When a robot's vertical shaft overruns upwards, a steel collar on it would strike the end of a precision ball nut. Something soft has to lie between them.

- Shaft: 25 mm, sliding and turning.
- Collar: 44 mm outside, rising from below.
- Nut end: flat, 47 mm outside, turning at up to 2,700°/s.
- The pocket round the nut is 49 mm in bore. At its lower end is a lip with a 45.5 mm opening; from the lip to the nut's end there are 4.5 mm.
- The drive pushes with up to 600 N. In a harder blow the collar slips on the shaft.
- The part must not rub on the nut in normal running, and must stay in place without the collar.
- Clean, dry air with traces of grease.
- One in each robot, 600 a year.

A loose flat washer is enough. It rests on the lip by its own weight, and the collar lifts it against the nut only when the shaft overruns.

I die-cut it from 4 mm nitrile strip, which tolerates the nut's grease. Four millimetres in a 4.5 mm gap leaves half a millimetre to the turning nut. The 48.6 mm outside diameter is larger than the 45.5 mm opening, so the washer cannot drop out, and it still lies freely in the 49 mm pocket.

The 34 mm bore stays 4.5 mm clear of the shaft all round. It leaves a band 5 mm wide under the collar, about 610 mm². At 600 N that is 1 MPa, which the rubber can take repeatedly. No glue is needed, and a worn washer is simply replaced.

The part in OpenSCAD (millimetres):

```openscad
// Nose buffer.

$fn = 96;
eps = 0.01;

NOSE_BUFFER = [34, 48.6, 4];  // bore, diameter, thickness

module ring(bore, d, t) {
    difference() {
        cylinder(d = d, h = t);
        translate([0, 0, -eps]) cylinder(d = bore, h = t + 2 * eps);
    }
}

ring(NOSE_BUFFER[0], NOSE_BUFFER[1], NOSE_BUFFER[2]);
```
